- Carries drive from a small mitre gear to a toothed belt pulley inside a robot's wrist. The same shaft serves at both ends of the belt.
- All positions are distances from the mitre gears' common apex.
- Mitre gear: bore 8 mm, hub ends at 18, cross hole of 2.5 mm at 14.7.
- Two ball bearings, 8 × 16 × 5 mm, at 19 to 24 and 36 to 41. Their inner rings are about 10.5 mm across at the face.
- Lip seal, 8 × 14 × 4 mm, at 41.5 to 45.5, on one of the two shafts. It keeps the gear's oil off the belt.
- Pulley: 24 teeth of 3 mm pitch, bore 8 mm, belt at 53, cross hole of 2.5 mm at 67.5, hub ends at 72.
- The other gear's shaft stops 8 mm short of the apex.
- Up to 5,250 rpm; 1.1 N m peak.
- 40 a year.

The bearings set 8 mm at both ends, and between them I leave a collar. It is 12 mm long, so it fixes their spacing. At 10 mm across it touches only the inner rings. No grinding wheel leaves a sharp corner beside it, and one rounded by more than the rings' own 0.2 mm could hold them off. So each journal has a relief groove there, 1 mm wide and 0.1 mm deep. The shaft runs from 8 to 72 mm, flush with the pulley's hub.

Strength isn't the issue: 1.1 N m on 8 mm gives about 11 MPa in torsion, and 12 in the grooves, before the pin holes are counted. The belt's pull, 96 N and doubled for pretension, acts 14.5 mm out from the bearing's middle and adds about 55 MPa in bending; 42CrMo4 bears several times that, so strength is no worry. Wear under the seal is. The shaft is turned from 42CrMo4, induction hardened where the lip runs and ground there to Ra 0.4. Plunge grinding leaves no spiral marks that could pump oil toward the belt. But the lip must first pass the pulley's end, where the 0.3 mm bevel or a sharp-edged pin hole could cut it. So that hole is countersunk at both mouths, to 3.3 mm, and the seal is fitted before the pulley, over a thin tapered sleeve that covers the shaft's last 10 mm. Both journals are ground to js5 for the bearings.

Gear and pulley are cross-pinned. Keyways would weaken so thin a shaft, and set screws could slip. Both pin holes are drilled in one jig. Making both shafts alike, seal track included, leaves one part to stock.

The model, in CadQuery:

```python
"""Cross shaft. The apex is at z = 0 and the shaft lies below it, so the brief's distances are negative here."""

import cadquery as cq

A6_SHAFT_D = 8
A6_BELT_Y = -53
SMALL_MITRE_FIXING = 14.7  # of its pin, from the apex
PIN_D = 2.5  # ISO 8752 spring pins
CROSS_SHAFT_Y = (-72, -8)
CROSS_SEAT_Y = (-41, -19)
PULLEY_SET = 10.5  # from the belt to the set screw of a keyed pulley; this pulley's cross pin lies 4 further out
COLLAR_D = 10
COLLAR_Y = (CROSS_SEAT_Y[0] + 5, CROSS_SEAT_Y[1] - 5)
EDGE = 0.3
RELIEF, RELIEF_W = 0.1, 1  # depth and width of the grooves beside the collar, where the grinding wheel runs out
PIN_EDGE = 0.4  # broken off the pulley's pin hole, which the seal's lip passes on a fitting sleeve
SINK_D, SINK_TOP = PIN_D + 4 * PIN_EDGE, A6_SHAFT_D / 2 + PIN_EDGE  # the countersink's cone starts clear of the shaft

r = A6_SHAFT_D / 2
collar_r = COLLAR_D / 2
bottom, top = CROSS_SHAFT_Y
low, high = COLLAR_Y
pulley_pin = A6_BELT_Y - PULLEY_SET - 4

# shaft with its collar, lead-ins and grinding reliefs
shaft = (
    cq.Workplane("XZ")
    .polyline([
        (0, bottom),
        (r - EDGE, bottom),
        (r, bottom + EDGE),
        (r, low - RELIEF_W),
        (r - RELIEF, low - RELIEF_W),
        (r - RELIEF, low),
        (collar_r - EDGE, low),
        (collar_r, low + EDGE),
        (collar_r, high - EDGE),
        (collar_r - EDGE, high),
        (r - RELIEF, high),
        (r - RELIEF, high + RELIEF_W),
        (r, high + RELIEF_W),
        (r, top - EDGE),
        (r - EDGE, top),
        (0, top),
    ])
    .close()
    .revolve(360, (0, 0), (0, 1))
)

# cross pin holes of the pulley and the mitre gear
pin_bores = (
    cq.Workplane("YZ")
    .pushPoints([(0, pulley_pin), (0, -SMALL_MITRE_FIXING)])
    .circle(PIN_D / 2)
    .extrude(A6_SHAFT_D, both=True)
)

# 90 degree countersink at each end of the pulley's pin hole
pin_sink = (
    cq.Workplane("XZ", origin=(0, 0, pulley_pin))
    .polyline([(SINK_TOP - SINK_D / 2, 0), (SINK_TOP, 0), (SINK_TOP, SINK_D / 2)])
    .close()
    .revolve(360, (0, 0), (1, 0))
)

result = shaft.cut(pin_bores).cut(pin_sink).cut(pin_sink.mirror("YZ"))
```
